- Moving half of a smoker lid's hinge; heights from the ground, radii from the can's axis.
- Lid collar: outside radius 51.9 mm, plain from 183.1 to 196.8 mm. Below that a curl stands out to radius 54.6 mm.
- Fixing points: two 2.6 mm holes at the front, 191 mm up, 4.2 mm either side of centre.
- Fixed half: a tongue 10 mm wide and 1.2 mm thick. It will be curled to a 2.5 mm bore around a horizontal axis at radius 66 mm and height 180.4 mm. Before that it stands upright, and this part is lowered over it.
- The lid weighs about 1.5 N and turns through 160°. No separate pin.
- Damp, warm, tarry.
- 100,000 a year.

The tongue needs something to curl round, so the leaf carries its own pin: a bar left at the end of a punched window. Stainless 304 of 1.2 mm suits the damp and makes a bar of 2 x 1.2 mm. Its 2.33 mm diagonal turns in the 2.5 mm bore.

- **Window:** 10.4 x 5 mm. It drops over the upright tongue with 0.2 mm each side.
- **Width:** 17 mm, which leaves 3.3 mm of metal beside the window.
- **Foot:** it lies on the collar up to 195 mm, with both rivet holes about 4 mm above the bend.
- **Arm:** bent 68°, it slopes down 22° to the axis and passes about 1.6 mm over the collar's curl.

A progressive die pierces, trims and bends it. The outer corners are rounded 1 mm for the fingers.

The part in CadQuery (millimetres):

```python
"""Lid leaf. The bar at the end of its window is the hinge's pin.

The origin lies midway between the rivet holes, on the face that touches the collar:
191 mm above the ground and 51.9 mm from the can's axis. y points down, z away from the can.
"""

from math import cos, radians, sin
import cadquery as cq

SHEET = 0.5  # can and lid, from mirror-finish coil
LEAF = 1.2
CAN_R = 51
LID_PLAY = 0.4
LEAF_W, LEAF_TOP, LEAF_SLOPE = 17, 195, 22
LEAF_RIVET_Y, LEAF_RIVET_Z = 4.2, 191
WINDOW_W, WINDOW_L, BAR_W = 10.4, 5, 2  # the bar's corners have 0.2 of play in the knuckle
ARM = 13.5
ARM_SLOPE = 11
KNUCKLE_R = 1.25
EAR_Z = 170.4
EAR_H = 7.6
HINGE_HOLE = 2.6
BORE_R = CAN_R + LID_PLAY
COLLAR_R = BORE_R + SHEET


def sind(angle):
    return sin(radians(angle))


def cosd(angle):
    return cos(radians(angle))


PIVOT_X = (
    -CAN_R - LEAF / 2 - 1.5 * LEAF * (1 - sind(ARM_SLOPE))
    - ARM * cosd(ARM_SLOPE) + (KNUCKLE_R + LEAF / 2) * sind(ARM_SLOPE)
)
PIVOT_Z = (
    EAR_Z + EAR_H / 2 + 1.5 * LEAF * cosd(ARM_SLOPE)
    + ARM * sind(ARM_SLOPE) + (KNUCKLE_R + LEAF / 2) * cosd(ARM_SLOPE)
)
LEAF_ARM = (-PIVOT_X - COLLAR_R - LEAF / 2 - 1.5 * LEAF * (1 - sind(LEAF_SLOPE))) / cosd(LEAF_SLOPE)
LEAF_FOOT = LEAF_RIVET_Z - PIVOT_Z - LEAF_ARM * sind(LEAF_SLOPE) - 1.5 * LEAF * cosd(LEAF_SLOPE)
LEAF_BEND = 90 - LEAF_SLOPE


def on_bend(radius, angle, straight=0):
    """A point (y, z) on the bend, or so far straight on from it."""
    return (
        LEAF_FOOT + radius * sind(angle) + straight * cosd(angle),
        2 * LEAF - radius * cosd(angle) + straight * sind(angle),
    )


# The bent sheet, from the side
length = LEAF_ARM + BAR_W / 2
leaf = (
    cq.Workplane("YZ")
    .moveTo(LEAF_RIVET_Z - LEAF_TOP, 0)
    .lineTo(LEAF_FOOT, 0)
    .threePointArc(on_bend(2 * LEAF, LEAF_BEND / 2), on_bend(2 * LEAF, LEAF_BEND))
    .lineTo(*on_bend(2 * LEAF, LEAF_BEND, length))
    .lineTo(*on_bend(LEAF, LEAF_BEND, length))
    .lineTo(*on_bend(LEAF, LEAF_BEND))
    .threePointArc(on_bend(LEAF, LEAF_BEND / 2), on_bend(LEAF, 0))
    .lineTo(LEAF_RIVET_Z - LEAF_TOP, LEAF)
    .close()
    .extrude(LEAF_W / 2, both=True)
)

# Rounded corners at the foot and at the bar
arm_plane = cq.Plane(
    origin=(0, *on_bend(2 * LEAF, LEAF_BEND)),
    xDir=(1, 0, 0),
    normal=(0, -sind(LEAF_BEND), cosd(LEAF_BEND)),
)
through_arm = cq.selectors.ParallelDirSelector(arm_plane.zDir)
leaf = leaf.edges("|Z").fillet(1).edges(through_arm).fillet(1)

# Window and rivet holes
window = (
    cq.Workplane(arm_plane)
    .center(0, LEAF_ARM - BAR_W / 2 - WINDOW_L / 2)
    .rect(WINDOW_W, WINDOW_L)
    .extrude(LEAF)
    .edges(through_arm)
    .fillet(0.4)
)
holes = (
    cq.Workplane("XY")
    .pushPoints([(side * LEAF_RIVET_Y, 0) for side in (1, -1)])
    .circle(HINGE_HOLE / 2)
    .extrude(LEAF)
)

result = leaf.cut(window).cut(holes)
```
